Behind the shoulder joint of a robot arm is an access hole that must be closed, while a cable conduit still enters through it.

- The hole is surrounded by a flat machined land, from 200 to 244 mm in diameter.
- Six M5 threads are spaced evenly on a 214 mm circle.
- The conduit's swivel fitting sits on the joint's axis, in the middle. It snaps into a 40 mm hole in a wall of 3 mm.
- As the arm swings, the conduit may pull with 100 N.
- The crew opens it for service, so its edges must be safe to touch.

One is needed per arm, 40 a year.

The fitting asks for a 3 mm wall, and everything else lies in one plane, so this is a flat disc. I cut it by laser from 3.04 mm S235 sheet, then tumble it to take the edges off and powder coat it.

It is 236 mm across. That covers the land's inner edge by 18 mm all round and stays 4 mm inside its outer edge, so no rim overhangs to catch a sleeve.

Six 5.5 mm holes match the threads, and the 40 mm hole in the middle takes the conduit fitting. Steel keeps the thin disc stiff under the conduit's pull; aluminium of the same thickness would bend about three times as far. No pressing or flange is needed.

The model, in build123d:

```python
"""Shoulder cover."""

import math
from dataclasses import dataclass
from build123d import *

UP = (Align.CENTER, Align.CENTER, Align.MIN)
DOWN = (Align.CENTER, Align.CENTER, Align.MAX)
CUT = Mode.SUBTRACT
CLEAR = {3: 3.4, 4: 4.5, 5: 5.5, 6: 6.6, 8: 9, 10: 11, 12: 13.5, 16: 18}


def polar(r, angle, centre=(0, 0)):
    return centre[0] + r * math.cos(math.radians(angle)), centre[1] + r * math.sin(math.radians(angle))


def ring(r, angles, start=0, centre=(0, 0)):
    """Points on a circle: so many, evenly spaced, or at the angles listed."""
    if isinstance(angles, int):
        angles = [360 * k / angles for k in range(angles)]
    return [polar(r, start + a, centre) for a in angles]


def top(z):
    return Plane.XY.offset(z)


@dataclass
class Holes:
    """A pattern of holes that enter the plane `on` from above it."""

    on: Plane
    at: list
    d: float
    depth: float
    kind: str = "plain"  # plain, reamed or tapped
    through: bool = True
    sink: tuple = (0, 0)  # counterbore: diameter, depth
    pitch: float = 0

    def seats(self, lift=0):
        return [self.on.location * Pos(x, y, lift - self.sink[1]) for x, y in self.at]


def clear(on, at, d, depth, sink=(0, 0)):
    return Holes(on, at, CLEAR[d], depth, sink=sink)


ARM_COVER_R = 118
ARM_COVER_T = 3.04
CONDUIT_D = 40
ARM_COVER_POINTS = ring(107, 6)


def disc(r, z0, z1, at=(0, 0), mode=Mode.ADD, on=Plane.XY):
    with Locations(on.location * Pos(*at, min(z0, z1))):
        Cylinder(r, abs(z1 - z0), align=UP, mode=mode)


def drill(*patterns):
    """Cuts hole patterns. Threads are plain at their major diameter; blind ones are drilled three pitches deeper."""
    for h in patterns:
        steps = [(h.d, h.depth)] + [h.sink] * bool(h.sink[0])
        if h.kind == "tapped" and not h.through:
            steps.append((round(h.d - h.pitch, 1), h.depth + 3 * h.pitch))
        for d, depth in steps:
            with Locations(*[h.on.location * Pos(*p) for p in h.at]):
                Cylinder(d / 2, depth, align=DOWN, mode=CUT)


hole = CONDUIT_D

with BuildPart() as cover:
    disc(ARM_COVER_R, 0, ARM_COVER_T)
    drill(clear(top(ARM_COVER_T), ARM_COVER_POINTS, 5, ARM_COVER_T))
    if hole:
        disc(hole / 2, 0, ARM_COVER_T, mode=CUT)

result = cover.part
```
